In a linear motor the coil former hangs below a carriage and to one side of it. This part joins them and sets the coil's position, with no adjustment.

Datum: the carriage's front screw. s runs rearward, x out from the carriage's side face, z up from the former's top face.

- Carriage, at z = 4.5: M3 threads at s = 0 and 47.5; 3 mm dowels standing 3 mm proud at s = 34.5 and 54
- Former: M2.5 threads at x = 5, s = 10 and 41; 2 mm dowel holes, 3.5 mm deep, at x = 2.2, s = 38 and 65
- A lead clip hangs below on an M2 screw at x = 3, s = 3.5
- Load: 46 N along s, 18.5 mm below the former's top face
- Room: s from -5.5, z up to 13
- M3 screws are driven from the open side, M2.5 from above
- It moves, so mass counts
- 200 a year

Two faces at right angles do the whole job, so a square bar suits: 8.5 x 8.5 x 77 mm in 6061, milled and anodised.

Dowels take the position and screws only clamp. The carriage's 3 mm dowels enter the side face, and two 2 mm dowels bonded into the underside locate the former.

M3 heads sink 3.5 mm into the open side and M2.5 heads 2.7 mm into the top. The holes cross inside a small section, so they are staggered along the bar. The thinnest wall is 0.8 mm, between the front M3 hole and the clip's thread.

The load acts 22.75 mm below the bar's middle and makes a moment of 46 N x 22.75 mm = 1.05 N·m. Even if all of it acted at a counterbored M2.5 hole, the weakest section, that would give about 21 MPa, which is little for this alloy. The section is set by the screw heads and not by strength.

The bar runs on to s = 72, so that the rear dowel has metal all round it.

The part in build123d (millimetres):

```python
"""Coil bar.

The brief's s runs along +y here. Its datum, s = x = z = 0, lies at x = -1, y = 31, z = 42.5.
"""

from build123d import *

PITCH = {2: 0.4, 2.5: 0.45, 3: 0.5, 4: 0.7, 5: 0.8, 8: 1}
CLEAR = {2: 2.4, 2.5: 2.9, 3: 3.4, 4: 4.5}
SEAT = {2.5: 5, 3: 6, 4: 7.5}  # counterbores
DOWEL_D = 3
PIN_D = 2
PIN_L = 6
PROUD, PIN_DEPTH = 3, 3.5  # a dowel stands so far out of its seat, and the hole that takes it is so deep
SLIP = 0.03
LEAD_IN = 0.3
STROKE, BACK = 12, 2  # the carriage stands BACK from its rear stop
RAIL_X = -16.5
BLOCK_H = 10
PLATE_T = 5.5
BLOCK_X = RAIL_X + BLOCK_H
FACE_X = BLOCK_X + PLATE_T
MOTOR_Y = 65
MOTOR_Z = 24
COIL_L = 19
FRONT_CHEEK_T, MID_CHEEK_T, REAR_CHEEK_T = 6, 12, 4
BAYS = [FRONT_CHEEK_T, FRONT_CHEEK_T + COIL_L + MID_CHEEK_T]
BOBBIN_L = BAYS[1] + COIL_L + REAR_CHEEK_T
MID_CHEEK_Y = MOTOR_Y + STROKE / 2 - BACK
BOBBIN_Y = MID_CHEEK_Y - MID_CHEEK_T / 2 - COIL_L - FRONT_CHEEK_T
LUG_TOP = 18.5
BAR_Y0, BAR_Y1, BAR_S = 26, 103, 8.5
BAR_Z, BAR_ROW = MOTOR_Z + LUG_TOP, 47
BAR_X = FACE_X + BAR_S
BAR_SCREWS, BAR_SINK = [(y, BAR_ROW) for y in (31, 78.5)], 3.5
BAR_DOWELS = [(y, BAR_ROW) for y in (65.5, 85)]  # the rear one is blind
COIL_SCREWS, COIL_SINK = [(4, y) for y in (BOBBIN_Y + FRONT_CHEEK_T / 2, MID_CHEEK_Y + 3)], 2.7
COIL_PINS = [(1.2, y) for y in (MID_CHEEK_Y, BOBBIN_Y + BOBBIN_L - REAR_CHEEK_T / 2)]
ARM_SCREW = (2, 34.5)
ARM_THREAD = 4.5
DOWN = (Align.CENTER, Align.CENTER, Align.MAX)
X = Vector(1, 0, 0)
Z = Vector(0, 0, 1)


def facing(point, way):
    """A place whose +z points that way."""
    return Plane(point, z_dir=way).location


def on_side(x, points, way=X):
    return [facing((x, y, z), way) for y, z in points]


def on_top(z, points, way=Z):
    return [facing((x, y, z), way) for x, y in points]


def tapped_hole(m, depth):
    """A blind thread, with the tap drill two pitches deeper."""
    Hole(m / 2, depth)
    Hole((m - PITCH[m]) / 2, depth + 2 * PITCH[m])


def reamed_hole(d=PIN_D, depth=PIN_DEPTH, fit=SLIP):
    """A blind dowel hole, with the drill a little deeper."""
    Hole((d + fit) / 2, depth)
    Hole((d - 0.2) / 2, depth + 0.6)


def pin_hole(d=PIN_D, depth=PIN_DEPTH, fit=SLIP):
    """The same with a lead-in."""
    reamed_hole(d, depth, fit)
    recess(d + fit, LEAD_IN)


def recess(d, depth):
    """A bore with a lead-in."""
    Hole(d / 2, depth)
    Cone(d / 2, d / 2 + LEAD_IN, LEAD_IN, align=DOWN, mode=Mode.SUBTRACT)


with BuildPart() as bar:
    with Locations((FACE_X, BAR_Y0, BAR_Z)):
        Box(BAR_S, BAR_Y1 - BAR_Y0, BAR_S, align=Align.MIN)
    with Locations(*on_side(BAR_X, BAR_SCREWS)):
        CounterBoreHole(CLEAR[3] / 2, SEAT[3] / 2, BAR_SINK)
    for place, depth in zip(on_side(FACE_X, BAR_DOWELS, -X), (BAR_S, PIN_DEPTH)):
        with Locations(place):
            pin_hole(DOWEL_D, depth)
    with Locations(*on_top(BAR_Z + BAR_S, COIL_SCREWS)):
        CounterBoreHole(CLEAR[2.5] / 2, SEAT[2.5] / 2, COIL_SINK)
    with Locations(*on_top(BAR_Z, COIL_PINS, -Z)):
        pin_hole(depth=PIN_L - PROUD)
    with Locations(*on_top(BAR_Z, [ARM_SCREW], -Z)):
        tapped_hole(2, ARM_THREAD)

result = bar.part
```
